- Lower shell of a wing-shaped housing round a robot's tower, at elbow height. It hides wiring and carries two lamps.
- Datum: underside of the wing's mounting plate, on the robot's centreline; X forward from the wheels' middle.
- It meets the upper shell 4 mm above the datum. Outline there: (−476, ±150), (−467, ±314), (−422, ±360), (−240, ±355), (−8, ±317).
- The tower, 280 mm wide, fills the middle from X −262 forward. Behind X −45 its covers stop under the shell, and only its square frame passes through, 274 mm wide from X −259.
- Lockers below end 78 mm under the datum. They reach from X −262 forward and out to Y ±262, and their covers come off.
- Fixing: M5 standoffs on the plate, of any length, at (−222, ±305) and (−75, ±285).
- Eight screws in the plate must stay reachable from below: (−425, ±130), (−418, ±308), (−262, ±320), (−80, ±185).
- Loudspeakers, 78 mm square, face down at (−150, ±255).
- Two 80 g lamps, 142 × 28 mm, on the front face, 230 mm off centre. Each has two M3 screws 110 mm apart, and its lead midway between them.
- Indoors; leaning loads go into the plate. 20 a year.

A shallow shell of 720 × 468 mm, 20 times a year, calls for vacuum forming: one simple tool and an ABS wall of 3 mm. It bears only itself and the lamps. After forming it is routed, drilled in a jig and painted.

The shell is 62 mm deep, which leaves 20 mm above the lockers. Its walls lean by 3° so that it leaves the tool, and its edges are rounded by 7 mm. Behind X −240 the floor rises by 53 mm towards the tail and still clears the plate.

A throat 282 mm wide, open at the front, gives the tower 1 mm a side. Its rear corners are rounded by 10 mm, and clear the frame's by at least 1.5 mm. Four 5.5 mm holes take the M5 screws. Eight 14 mm holes let a screwdriver through to the plate's screws, so the shell can stay on. But the two at (−80, ±185) lie over the lockers, with only some 20 mm between: there the lockers' covers must come off first. The screws' heads lie some 55 mm above the shell's underside, no handle passes the holes, and the gear in the lockers leaves little height below: it takes a bit of some 75 mm in a small ratchet. Under each loudspeaker are five slots of 8 × 70 mm. Each lamp has two screw holes and a 10 mm hole for its lead.

CAD program (CadQuery, mm):

```python
"""Wing bottom. Heights are from the floor: the datum, the plate's underside, lies at Z 1050."""

import math
import cadquery as cq

SIDES = (1, -1)  # left, right
CLEAR = {2: 2.4, 3: 3.4, 4: 4.5, 5: 5.5, 6: 6.6, 8: 9, 10: 11, 12: 13.5}  # clearance holes


def both(*points):
    """Each (x, y) on the left, then on the right."""
    return [(x, s * y) for s in SIDES for x, y in points]


def closed(half):
    """A symmetric outline from its left half."""
    return [*half, *[(x, -y) for x, y in reversed(half)]]


def tan(degrees):
    return math.tan(math.radians(degrees))


def wall(a, b, z, lean):
    """The face on the line a-b at height z, leaning in by `lean`; it looks to the left of a-b, and its Y points up."""
    along = cq.Vector(b[0] - a[0], b[1] - a[1], 0).normalized()
    return cq.Plane(
        origin=((a[0] + b[0]) / 2, (a[1] + b[1]) / 2, z),
        xDir=(-along.x, -along.y, 0),
        normal=(-along.y, along.x, tan(lean)),
    )


def facet(a, b, c):
    """The face through three corners, counter-clockwise from outside."""
    a, b, c = cq.Vector(a), cq.Vector(b), cq.Vector(c)
    return cq.Plane(origin=a, normal=(b - a).cross(c - a))


WALL, EDGE_R, TRIM_R, DRAFT = 3, 7, 10, 3  # formed covers
WORK_LAMP = (142, 28, 12, 4, 110, 1, 8)
LEAD_HOLE = 10
POST = 30
POST_X = (-244, 92)
FRAME_REAR = POST_X[0] - POST / 2
TOWER_Y = 140
REAR_X = FRAME_REAR - WALL
WING_Z, WING_SEAM, WING_KINK_X, WING_TAIL_Z = 992, 1054, -240, 1045
WING_PLAN = closed([(-476, 150), (-467, 314), (-422, 360), (WING_KINK_X, 355), (-8, 317)])
WING_THROAT = closed([(REAR_X - 1, TOWER_Y + 1), (20, TOWER_Y + 1)])
WING_CHIN = wall(*WING_PLAN[4:6], WING_SEAM, -DRAFT)
WORK_LAMPS = [(s * 230, -38) for s in SIDES]  # on the chin
WING_BOSSES, WING_SPACERS = both((-425, 130), (-418, 308), (-262, 320), (-80, 185)), both((-222, 305), (-75, 285))
DRIVER_HOLE = 14
SPEAKERS = both((-150, 255))
SOUND_SLOTS, SOUND_SLOT = [(x + dx, y) for x, y in SPEAKERS for dx in (-32, -16, 0, 16, 32)], (8, 70, 3.5)


def bore(d, z0, z1, at, on="XY"):
    return cq.Workplane(on).workplane(offset=z0).pushPoints(at).circle(d / 2).extrude(z1 - z0)


def panel(width, height, radius, at, z, thickness):
    slab = cq.Workplane("XY", origin=(0, 0, z)).pushPoints(at).rect(width, height).extrude(thickness)
    return slab.edges("|Z").fillet(radius)


def faceted(faces, inset=0, radius=0):
    """The solid behind all these faces, moved in by `inset`; its outermost edges have this radius."""
    body = cq.Workplane("XY").box(4000, 4000, 4000)
    for face in faces:
        body = body.cut(cq.Workplane(face).workplane(offset=-radius).rect(12000, 12000).extrude(8000))
    skin = body.solids().shell(radius - inset).solids().val().outerShell()
    return cq.Workplane(obj=cq.Solid.makeSolid(skin))


def level(z, way=1):
    return cq.Plane(origin=(0, 0, z), xDir=(1, 0, 0), normal=(0, 0, way))


def wing_walls(lean):
    return [wall(a, b, WING_SEAM, lean) for a, b in zip(WING_PLAN, WING_PLAN[1:] + WING_PLAN[:1])]


def wing_bottom_form(inset=0):
    tail = facet((WING_KINK_X, 0, WING_Z), (WING_PLAN[0][0], 0, WING_TAIL_Z), (WING_KINK_X, 100, WING_Z))
    return faceted([*wing_walls(-DRAFT), tail, level(WING_Z, -1), level(WING_SEAM + 30)], inset, EDGE_R)


def make_wing_bottom():
    above = cq.Workplane(level(WING_SEAM)).rect(2000, 2000).extrude(200)
    throat = cq.Workplane(level(WING_SEAM)).polyline(WING_THROAT).close().extrude(-70).edges("|Z").fillet(TRIM_R)
    lamp_screws = [(x + s * WORK_LAMP[4] / 2, y) for x, y in WORK_LAMPS for s in SIDES]
    return (
        wing_bottom_form()
        .cut(wing_bottom_form(WALL))
        .cut(above)
        .cut(throat)
        .cut(panel(*SOUND_SLOT, SOUND_SLOTS, WING_Z, 2 * WALL))
        .cut(bore(CLEAR[5], WING_Z, WING_Z + 2 * WALL, WING_SPACERS))
        .cut(bore(DRIVER_HOLE, WING_Z, WING_SEAM, WING_BOSSES))
        .cut(bore(CLEAR[3], -2 * WALL, 1, lamp_screws, WING_CHIN))
        .cut(bore(LEAD_HOLE, -2 * WALL, 1, WORK_LAMPS, WING_CHIN))
    )


result = make_wing_bottom()
```
